- One of four landing legs of a 38 kg spraying drone; the tank hangs on them too.
- Datum: the skid's axis; distances run up the leg, which leans inward at 20°.
- Lower fitting: 20.2 mm bore, shoulder at 10.6 mm, M3 cross screw at 23 mm.
- Upper fitting: the same bore from 479.6 mm, shoulder at 514.6 mm, M3 cross screw at 497.6 mm.
- An M4 tank screw crosses at 326 mm and may sit 0.75 mm off either way. A second tank size uses an M4 screw at 364 mm.
- All screws lie in the plane of the lean.
- Hard landing: 280 N straight up at the skid.
- Scratches, mud, pesticide.
- 12,000 a year.

Between its two shoulders the leg measures 504 mm. A straight drawn tube in 6061-T6, sawn and drilled in a jig, needs no tooling beyond that jig.

The landing bends the leg in the plane of its lean, so every screw hole lies where the stress is highest. At the upper fitting's mouth a 20 × 1.5 mm tube sees 280 × 164/375 = 122 MPa. The tank hole is worse: at 326 mm the moment is 31 N m, and the net section gives about 140 MPa, half of yield. A 1 mm wall would reach about 190 MPa there, too near yield for rough landings.

The tank hole is 6 mm, so that the M4 screw can follow its thread. The spare hole is 4.5 mm and the two end holes 3.4 mm. Paint is thin enough for the fittings to slide over.

CAD program (FreeCAD, mm):

```python
"""Leg tube. Its lower end is at z = 0, 10.6 mm above the skid's axis; z runs up the leg, and the screws lie along x."""

import math
import FreeCAD as App
import Part
from FreeCAD import Vector

BELLY_Z = 506
SPLAY = 20
LEG_D = 20
LEG_WALL = 1.5
LEG_LENGTH = 504
FOOT_R = 14
TEE_SCREW = 23
BRACKET_S = 326
SPARE_S = 364
BRACKET_SLOT = 1.5  # the tank screw's play: 0.75 either way
LEG_TOP = (BELLY_Z - FOOT_R) / math.cos(math.radians(SPLAY))
MOUNT_FLOOR = 9
MOUNT_SCREW = 26
LEG_FROM = LEG_TOP - MOUNT_FLOOR - LEG_LENGTH
CLEAR = {3: 3.4, 4: 4.5}

LEG_HOLES = [(TEE_SCREW, CLEAR[3]), (BRACKET_S, CLEAR[4] + BRACKET_SLOT), (SPARE_S, CLEAR[4]), (LEG_TOP - MOUNT_SCREW, CLEAR[3])]  # height above the skid's axis, and diameter; the tank screw's hole is larger by its play

tube = Part.makeCylinder(LEG_D / 2, LEG_LENGTH)
tube = tube.cut(Part.makeCylinder(LEG_D / 2 - LEG_WALL, LEG_LENGTH))
for s, size in LEG_HOLES:
    tube = tube.cut(Part.makeCylinder(size / 2, 40, Vector(-20, 0, s - LEG_FROM), Vector(1, 0, 0)))

result = tube
Part.show(result)
```
